Please design the part that holds and tensions a belt's idler wheel. Take the wheel's axis, in mid-adjustment, as x = z = 0, and the rear face of the beam's 6 mm web as y = 0.

The wheel runs in front of the web, with the belt's middle at y = 13. Its axle is an M5 screw that comes through a 14 mm hole in the web. The two belt runs pull it toward −x with 80 N together. It must shift at least 2 mm each way along x.

Your part lies behind the web. The web has two M3 threads at x = −90, z = ±5.5. A circuit board hides everything beyond x = −81 from a key. The board's standoffs and a low rib leave z −12.8 to +13.8 free, and x may run from −112 to 20. Dry indoor air, 30 pieces a year.

The axle's thread sits behind a circuit board, where no key reaches it, so the adjustment has to happen 90 mm away. That makes the part a long flat bar: 109 x 24 x 6 mm, milled from 6061 and tumbled. The 24 mm height passes between the board's standoffs.

At the free end two slots, 8 x 3.4 mm, lie over the web's threads and give 2.5 mm each way. Two M3 screws at about 1 kN each hold 2 x 1,000 x 0.15 = 300 N by friction, against 80 N of belt pull.

At the other end an M5 thread goes through the full 6 mm and takes the axle directly. The belt pulls in front of the web, so its overhang presses this end of the bar against the web. No screw is needed there, where none could be reached.

The part in OpenSCAD (millimetres):

```openscad
// Idler slide, in the machine's coordinates: the brief's x = y = z = 0 lies here at x = 221, y = 46, z = 79.

$fn = 96;

CLEAR_3 = 3.4;  // ISO 273 medium
WEB_Y = 46;
X_PULLEY_X = 221;
X_PULLEY_Z = 79;
X_PULLEY_M = 5;
SLIDE_X = [122, 231];
SLIDE_H = 24;
SLIDE_T = 6;
SLIDE_SLOT = 8;
SLIDE_R = 3;
SLIDE_SCREWS = [for (side = [-1, 1]) [131, X_PULLEY_Z + side * 11 / 2]];  // beside the connector board, where a key reaches them

module rounded_rectangle(size, r) {
    offset(r = r)
        square([size[0] - 2 * r, size[1] - 2 * r], center = true);
}

module slot(overall, d) {
    hull()
        for (side = [-1, 1])
            translate([side * (overall - d) / 2, 0])
                circle(d = d);
}

// The slide's face, drawn in x and z
module slide_profile() {
    difference() {
        translate([(SLIDE_X[0] + SLIDE_X[1]) / 2, X_PULLEY_Z])
            rounded_rectangle([SLIDE_X[1] - SLIDE_X[0], SLIDE_H], SLIDE_R);

        for (p = SLIDE_SCREWS)
            translate(p)
                slot(SLIDE_SLOT, CLEAR_3);

        // A thread at its major diameter
        translate([X_PULLEY_X, X_PULLEY_Z])
            circle(d = X_PULLEY_M);
    }
}

translate([0, WEB_Y, 0])
    rotate([90, 0, 0])
        linear_extrude(height = SLIDE_T)
            slide_profile();
```
